We need the upper cover for a drone's electronics bay, 40 a year. Heights count from the arm plane, angles anticlockwise from forward, seen from above.

- It meets a lower shell at height 0 with a 0.5 mm gap. The shared rim has twelve sides: 292 mm across the six at 30, 90, 150 degrees and so on, 283 mm across the six between, corners rounded 16 mm.
- Six 30 mm arms leave through the rim at 30, 90, 150 degrees and so on, in rubber rings with a 34 mm groove.
- Two antenna leads leave 24.5 mm clockwise of the arms at 30 and 330 degrees, in 6 mm grooves.
- M3 inserts wait 7 mm up at 0, 60, 180 and 240 degrees.
- Inside, a 72 x 50 mm controller reaches 50.5 mm, and modules whose outer corners lie 115 mm from the centre reach 35 mm.
- A 12 mm breather plug goes in the top.

It must lift straight off with arms and leads in place, and live in sun and rain.

Sun and rain point to ASA. At 40 a year I vacuum-form it over one raised tool, which asks for 3 degrees of draft on the sides and rounded shoulders. The wall is 2.2 mm.

The modules near the rim settle the roof. A dome of 360 mm radius, 58 mm high, passes just under 2 mm above their outer corners. A spine raised 6 mm runs along the top, so the inside stands about 11 mm above the middle of the controller. Dome and spine also stiffen the thin sheet.

The arm and lead openings are centred on the seam, so this cover holds only the upper half of each and lifts off without unplugging anything. Four 3.4 mm holes take the M3 screws, and a 12.25 mm hole on the spine takes the breather. These five holes are drilled in a jig after trimming. The half-round arm and lead openings have their centres just off the trimmed edge, where a drill finds no sheet, so they are routed to a template in the same jig.

CAD program (CadQuery, mm):

```python
"""Canopy."""

from math import asin, cos, degrees, radians, sin, tan
import cadquery as cq

CLEAR = {3: 3.4, 4: 4.5, 5: 5.5}
FINE_GROMMET = (3, 6, 9)
ARM_GROMMET = (30, 34, 39)
ARM_ANGLES = [30 + 60 * k for k in range(6)]
FACE_ANGLES = [60 * k for k in range(6)]
SHELL_SCREW_Z = 7
SHELL_R, SHELL_FLAT, SHELL_CORNER, SHELL_T, SHELL_GAP, DRAFT = 146, 60, 16, 2.2, 0.5, 3
SHELL_FACE_R = SHELL_R * cos(radians(30)) + SHELL_FLAT / 2 * sin(radians(30))
DOME_R, DOME_TOP, SHOULDER_R = 360, 58, 6
SPINE_H, SPINE_FOOT, SPINE_SLOPE, SPINE_CORNER, SPINE_BLEND = 6, 32, 35, 28, 5
SPINE_PLAN = [(-116, -36), (20, -66), (120, -40), (120, 40), (20, 66), (-116, 36)]
VENT_X = 27
VENT_D = 12
GNSS_LEAD_Y = -24.5
CANOPY_FACES = (0, 1, 3, 4)
MAST_ARMS = (0, 5)


def radial(angle, r, z, tilt=0):
    """A place on a wall whose z points out of it; tilt raises that direction."""
    return cq.Location((0, 0, 0), (0, 0, 1), angle) * cq.Location((r, 0, z), (0, 1, 0), 90 - tilt)


def on_dome(angle, r, rise=0):
    return (
        cq.Location((0, 0, DOME_TOP - DOME_R), (0, 0, 1), angle)
        * cq.Location((0, 0, 0), (0, 1, 0), degrees(asin(r / DOME_R)))
        * cq.Location((0, 0, DOME_R + rise))
    )


def on_shell(angle, side):
    """The seat of a shell screw: side 1 on the canopy, -1 on the belly."""
    return radial(angle, SHELL_FACE_R - SHELL_SCREW_Z * tan(radians(DRAFT)), side * SHELL_SCREW_Z, side * DRAFT)


def rounded_plan(points, corner, inset):
    """A polygon with rounded corners, drawn in by the inset."""
    outline = cq.Wire.makePolygon(points, close=True)
    if inset:
        outline = outline.offset2D(-inset)[0]
    return cq.Sketch().face(outline).vertices().fillet(corner - inset)


def shell_plan(inset):
    """The twelve-sided seam between canopy and belly."""
    points = [
        (SHELL_R * cos(radians(a)) - s * sin(radians(a)), SHELL_R * sin(radians(a)) + s * cos(radians(a)))
        for a in ARM_ANGLES
        for s in (-SHELL_FLAT / 2, SHELL_FLAT / 2)
    ]
    return rounded_plan(points, SHELL_CORNER, inset)


def dome_ball(radius):
    """The sphere under the dome, its poles lying along x."""
    return (
        cq.Workplane("XY")
        .sphere(radius)
        .rotate((0, 0, 0), (0, 1, 0), 90)
        .translate((0, 0, DOME_TOP - DOME_R))
    )


def canopy_body(inset):
    """The dome with its raised spine, solid; inset by the wall it is the forming tool."""
    spine = (
        cq.Workplane("XY", origin=(0, 0, SPINE_FOOT))
        .placeSketch(rounded_plan(SPINE_PLAN, SPINE_CORNER, inset / cos(radians(SPINE_SLOPE))))
        .extrude(DOME_TOP + SPINE_H - SPINE_FOOT + 1, taper=SPINE_SLOPE)
        .intersect(dome_ball(DOME_R + SPINE_H - inset))
        .faces("%SPHERE")
        .edges()
        .fillet(SPINE_BLEND - inset)
    )
    return (
        cq.Workplane("XY")
        .placeSketch(shell_plan(inset))
        .extrude(DOME_TOP + 1, taper=DRAFT)
        .intersect(dome_ball(DOME_R - inset))
        .faces("%SPHERE")
        .edges()
        .fillet(SHOULDER_R - inset)
        .union(spine)
    )


CANOPY_HOLES = [(on_shell(FACE_ANGLES[k], 1), CLEAR[3]) for k in CANOPY_FACES] + [(on_dome(0, VENT_X, SPINE_H), VENT_D + 0.25)]
GNSS_HOLES = [radial(ARM_ANGLES[k], SHELL_R, 0) * cq.Location((0, GNSS_LEAD_Y, 0)) for k in MAST_ARMS]
SEAM_HOLES = [(radial(a, SHELL_R, 0), ARM_GROMMET[1]) for a in ARM_ANGLES] + [(place, FINE_GROMMET[1]) for place in GNSS_HOLES]  # half in each shell, so the canopy lifts off free
HOLE_REACH = 6

outside, inside = canopy_body(0), canopy_body(SHELL_T)
seam_gap = cq.Workplane("XY").box(3 * SHELL_R, 3 * SHELL_R, SHELL_GAP)
canopy = outside.cut(inside).cut(seam_gap)
for place, d in CANOPY_HOLES + SEAM_HOLES:
    drill = cq.Workplane("XY").cylinder(2 * HOLE_REACH, d / 2).val().moved(place)
    canopy = canopy.cut(cq.Workplane(obj=drill))

result = canopy
```
